- Joins a beam along one side of a platform's base to the corner housing at its end.
- Datum: the rail's lower corner nearest the middle of the side; x toward the corner, z up. All joints are M6.
- Beam: flat outer face, ends at x = 74, threads at x = 15 and 56, z = 12 and 36.
- Housing: 4 mm sheet, flush with the beam's face, starts at x = 98. Holes at (111, 12) and (193, 28), with nuts behind.
- A front apron, z = 0 to 49, lies over the rail as far as x = 32 and shares the screws at x = 15.
- A tray's edge, up to z = 49, ends behind the rail and should be hidden.
- Pull along x: up to 2.9 kN if the floor anchors are slack.
- Each side needs one at either end, mirrored. 360 a year.

The beam and the housing end 24 mm apart with their outer faces flush, so a flat strap across both is enough. No bend is needed, and a flat piece with plain holes can be turned over to serve either end of a side.

It is laser-cut from 4 mm S235, with six 6.6 mm holes, and powder-coated. The weakest section is at the outer housing screw, where the rail has narrowed to about 27 mm. Less the hole, 80 mm² remain. Even the full 2.9 kN gives only 36 MPa there.

At the inner end the rail is 49 mm high, level with the apron and high enough to cover the tray's edge. Toward the corner it tapers to a rounded tip about 30 mm past the last screw.

The part in build123d (millimetres):

```python
"""Side rail, drawn flat: its lower inner corner is the origin, x runs toward the corner housing, y is the height that the brief calls z, and z = 0 is the middle of the sheet.
RAIL_X, RAIL_Z and the screws' places count from the middle of the side and from the floor, where that corner lies at (198, 33)."""

import math
from itertools import product as pairs
from build123d import *

CLEAR = {3: 3.4, 4: 4.5, 5: 5.5, 6: 6.6, 8: 9}  # clearance holes
PLATE = 4  # thickness of the sheet
RAIL_Z = (33, 82)
RAIL_X = (198, 420)
RAIL_SCREWS = ((309, 45), (391, 61))  # rail to corner housing
BEAM_SCREWS = tuple(pairs((254,), (45, 69)))
APRON_SCREWS = tuple(pairs((213,), (45, 69)))


def sin(degrees):
    return math.sin(math.radians(degrees))


def tan(degrees):
    return math.tan(math.radians(degrees))


class Outline(BaseSketchObject):
    """A polygon through (x, y) corners; (x, y, r) rounds that corner."""

    def __init__(self, *corners, mode=Mode.ADD):
        points = [Vector(c[0], c[1]) for c in corners]
        ends = []
        for k, (p, c) in enumerate(zip(points, corners)):
            back, on = (points[k - 1] - p).normalized(), (points[(k + 1) % len(points)] - p).normalized()
            r, half = c[2] if len(c) > 2 else 0, back.get_angle(on) / 2
            ends.append((p + back * r / tan(half), p + (back + on).normalized() * (r / sin(half) - r), p + on * r / tan(half)) if r else (p, None, p))
        edges = []
        for before, (start, middle, end) in zip([ends[-1], *ends], ends):
            if (start - before[2]).length > 1e-6:
                edges.append(Edge.make_line(before[2], start))
            if middle is not None:
                edges.append(Edge.make_three_point_arc(start, middle, end))
        face = Face(Wire(edges))
        super().__init__(face if face.normal_at().Z > 0 else -face, 0, None, mode)


def holes(points, d):
    with Locations(*points):
        Circle(d / 2, mode=Mode.SUBTRACT)


def about(*origin):
    """The plane in which a flat piece is drawn in the machine's sizes, round an origin of its own."""
    return Plane.XY.shift_origin((-origin[0], -origin[1], 0))


(start, tip), (low, high) = RAIL_X, RAIL_Z
with BuildPart() as rail:
    with BuildSketch(about(start, low)):
        Outline((start, low, 2), (352, low, 30), (400, 49, 20), (tip + 6, 66, 3), (352, high - 2, 30), (276, high), (start, high, 2))
        holes([*RAIL_SCREWS, *BEAM_SCREWS, *APRON_SCREWS], CLEAR[6])
    extrude(amount=PLATE / 2, both=True)

result = rail.part
```
